A toy car's drive needs a gear that takes motion from the motor gear and passes it on slower. There are two trains per car, so 400,000 a year.

It turns on a fixed steel pin of 1 mm. Two bosses limit it along the pin, 4.2 mm apart; count from the inner one.

- Input: PA6 gear, 9 teeth, module 0.3, shift +0.4, 3.48 mm outside, centres 5.4 mm, teeth from -0.15 to 2.15.
- Output: PA6 gear, 24 teeth, module 0.4, shift -0.4, 10.2 mm outside, centres 6.4 mm, teeth from 2.15 to 3.75.

Both mates have a 20° pressure angle. Each of the two steps must reduce 3:1. It turns at about 5,000 rpm with one greasing for life. When a cat pins a wheel, 11 mN m hits this gear.

Two 3:1 steps fix the teeth: 27 of module 0.3 to take the drive, and 8 of module 0.4 to pass it on. Moulding both in one piece keeps them in line and needs no joint to carry the shock.

Acetal slides well on steel and differs from the PA6 of both mates. It is injection moulded.

The large teeth are 1.6 mm wide and shifted by -0.4 to suit the motor gear. The eight small teeth are shifted by +0.4, which makes their roots thicker, and the roots are rounded. They take the worst load: 11 mN m at 1.6 mm radius is 7 N. Below their roots 0.64 mm of plastic remains round the bore.

The small teeth are 2.3 mm long against the mate's 1.6 and stand past it at both ends, so end play costs no contact. The whole gear is 3.9 mm long, which leaves 0.3 mm of play. The bore is 1.08 mm.

The model, in CadQuery:

```python
"""First gear. z runs outward from its inner end, the large teeth's, which lies 0.15 mm from the inner boss in the middle of its play."""

import math
import cadquery as cq

FINE, COARSE = 0.3, 0.4  # modules of the motor's stage, and of the next, which takes the shock when a cat pins a wheel
SHIFT, BACKLASH, ROOT_FILLET = 0.4, 0.12, 0.3  # in modules, as are the heights of the teeth
PINION_ADDENDUM, PINION_DEDENDUM, WHEEL_DEDENDUM = 0.9, 1.45, 1.15
WHEEL_ADDENDUM = {FINE: 1.25, COARSE: 1.15}  # the contact ratio is 1.2 with all play taken up, and stays over 1 at the limits of the mouldings
FIRST_TEETH = 27
STEP_TEETH = 8
FACE = 1.6
STEP_FACE = 2.3
GEAR_PIN_D = 1
RUNNING = 0.08


def polar(radius, angle):
    return radius * math.cos(math.radians(angle)), radius * math.sin(math.radians(angle))


def drilled(d, mouth, floor, lead=0.2):
    """A hole along z with a lead-in at its mouth."""
    way = math.copysign(1, floor - mouth)
    return (
        cq.Workplane("XZ")
        .polyline([(0, mouth), (d / 2 + lead, mouth), (d / 2, mouth + way * lead), (d / 2, floor), (0, floor)])
        .close()
        .revolve(360, (0, 0, 0), (0, 1, 0))
    )


def tip_radius(module, teeth, shift):
    """The pinions, which are shifted outward, are topped to keep a land."""
    return module * (teeth / 2 + shift + (PINION_ADDENDUM if shift > 0 else WHEEL_ADDENDUM[module]))


def toothed(module, teeth, shift):
    """An involute spur gear, 20 degrees, with rounded roots and a tooth on +x."""
    pitch, pressure = module * teeth / 2, math.radians(20)
    base, root = pitch * math.cos(pressure), pitch - module * ((PINION_DEDENDUM if shift > 0 else WHEEL_DEDENDUM) - shift)
    tip = tip_radius(module, teeth, shift)
    involute = lambda r: math.tan(math.acos(base / r)) - math.acos(base / r)
    half = lambda r: math.degrees((math.pi / 2 + 2 * shift * math.tan(pressure) - BACKLASH / 2) / teeth + involute(pitch) - involute(r))
    fillet_r = ROOT_FILLET * module
    foot = root + fillet_r
    low, run = max(foot, base), math.degrees(fillet_r / root)
    middle = (low + tip) / 2
    gear = cq.Workplane("XY").moveTo(*polar(root, -half(low) - run))
    for k in range(teeth):
        at = 360 * k / teeth
        if k > 0:
            gear = gear.lineTo(*polar(root, at - half(low) - run))
        gear = gear.radiusArc(polar(foot, at - half(low)), -fillet_r)
        if foot < low:
            gear = gear.lineTo(*polar(low, at - half(low)))
        gear = (
            gear.threePointArc(polar(middle, at - half(middle)), polar(tip, at - half(tip)))
            .lineTo(*polar(tip, at + half(tip)))
            .threePointArc(polar(middle, at + half(middle)), polar(low, at + half(low)))
        )
        if foot < low:
            gear = gear.lineTo(*polar(foot, at + half(low)))
        gear = gear.radiusArc(polar(root, at + half(low) + run), -fillet_r)
    return gear.close()


length = FACE + STEP_FACE

result = (
    toothed(FINE, FIRST_TEETH, -SHIFT)
    .extrude(FACE)
    .union(toothed(COARSE, STEP_TEETH, SHIFT).extrude(length))
    .cut(drilled(GEAR_PIN_D + RUNNING, 0, length))
)
```
